Each arm of an awning hangs on a knuckle that tilts about a horizontal M12 bolt, parallel to the wall. Design the block that holds this bolt. Measure from the bolt's axis and the face where the knuckle is clamped. The wall plate lies 29 mm behind the axis, with countersunk M6 holes 9 and 27 mm outboard, 38 mm above and below. Two pitch screws in the knuckle press toward the wall 13 mm inboard, 38 mm above and below, on a surface 17 mm behind the axis. Two M8 levelling screws must reach the knuckle from outboard, 20 mm above and below. When the awning shuts, a 30 mm rubber bumper lands 30 mm in front of the axis and 18 mm outboard, with up to 225 N, at any tilt from 7 to 15 degrees. The arm's moment is 500 N m. Outdoors; 8,000 a year.

The arm's 500 N m arrives as a push on the lower pitch screw and an equal pull on the bolt, 38 mm apart: 13 kN each. That asks for solid metal, so the block is sawn from a 6061-T6 profile, then milled, drilled and tapped.

The nose is a 30 mm radius round the bolt's axis, so the bumper meets it at the same distance at every tilt. From there the section widens to a 92 mm foot. Levered about its lower edge, 84 mm away, the upper two M6 screws pull with about 3 kN each; their threads are 16 mm deep.

The body is 36 mm wide. Beside it the profile is milled down to a toe, 22 mm wide and 12 mm thick, for the pitch screws. The toe lies flat on the plate, so it is squeezed and not bent.

CAD program (CadQuery, mm):

```python
"""Wall block. The knuckle is clamped against x = 0."""

import math

import cadquery as cq

PLATE_T = 6
BLOCK_W = 36
BLOCK_H = 92
BLOCK_R = 30
CORNER_R = 1
TOE_W, TOE_Y = 22, 17  # the block's toe behind the knuckle, on which the pitch screws bear
BLOCK_SCREWS = [(x, z) for x in (9, 27) for z in (-38, 38)]
BLOCK_TAP = 16
BLOCK_DRILL = 19
BOLT_HOLE = 13
LEVEL_Z = 20
PIN_Y = 35
FOOT = PIN_Y - PLATE_T


def block_section():
    top = BLOCK_H / 2
    corner_z = top - CORNER_R
    # direction from both arc centres to the flank that is tangent to them
    flank = math.atan2(corner_z, CORNER_R) + math.acos(
        (BLOCK_R - CORNER_R) / math.hypot(CORNER_R, corner_z)
    )

    def on_corner(angle):
        return CORNER_R + CORNER_R * math.cos(angle), corner_z + CORNER_R * math.sin(angle)

    mid_y, mid_z = on_corner((flank + math.pi / 2) / 2)
    end_y, end_z = on_corner(flank)
    nose_y, nose_z = BLOCK_R * math.cos(flank), BLOCK_R * math.sin(flank)
    return (
        cq.Workplane("YZ", origin=(-TOE_W, 0, 0))
        .moveTo(FOOT, -top)
        .lineTo(FOOT, top)
        .lineTo(CORNER_R, top)
        .threePointArc((mid_y, mid_z), (end_y, end_z))
        .lineTo(nose_y, nose_z)
        .threePointArc((-BLOCK_R, 0), (nose_y, -nose_z))
        .lineTo(end_y, -end_z)
        .threePointArc((mid_y, -mid_z), (CORNER_R, -top))
        .close()
    )


block = block_section().extrude(TOE_W + BLOCK_W).edges("|X and >Y").fillet(CORNER_R)
block = block.cut(
    cq.Workplane("XY")
    .box(TOE_W, BLOCK_H, BLOCK_H, centered=(False, False, True))
    .translate((-TOE_W, TOE_Y - BLOCK_H, 0))
)

bolt_holes = (
    cq.Workplane("YZ")
    .circle(BOLT_HOLE / 2)
    .pushPoints([(0, -LEVEL_Z), (0, LEVEL_Z)])
    .circle(4)
    .extrude(BLOCK_W)
)
block = block.cut(bolt_holes)

screw_plane = cq.Workplane("XZ", origin=(0, FOOT, 0))
block = block.cut(screw_plane.pushPoints(BLOCK_SCREWS).circle(3).extrude(BLOCK_TAP))
block = block.cut(screw_plane.pushPoints(BLOCK_SCREWS).circle(2.5).extrude(BLOCK_DRILL))

result = block
```
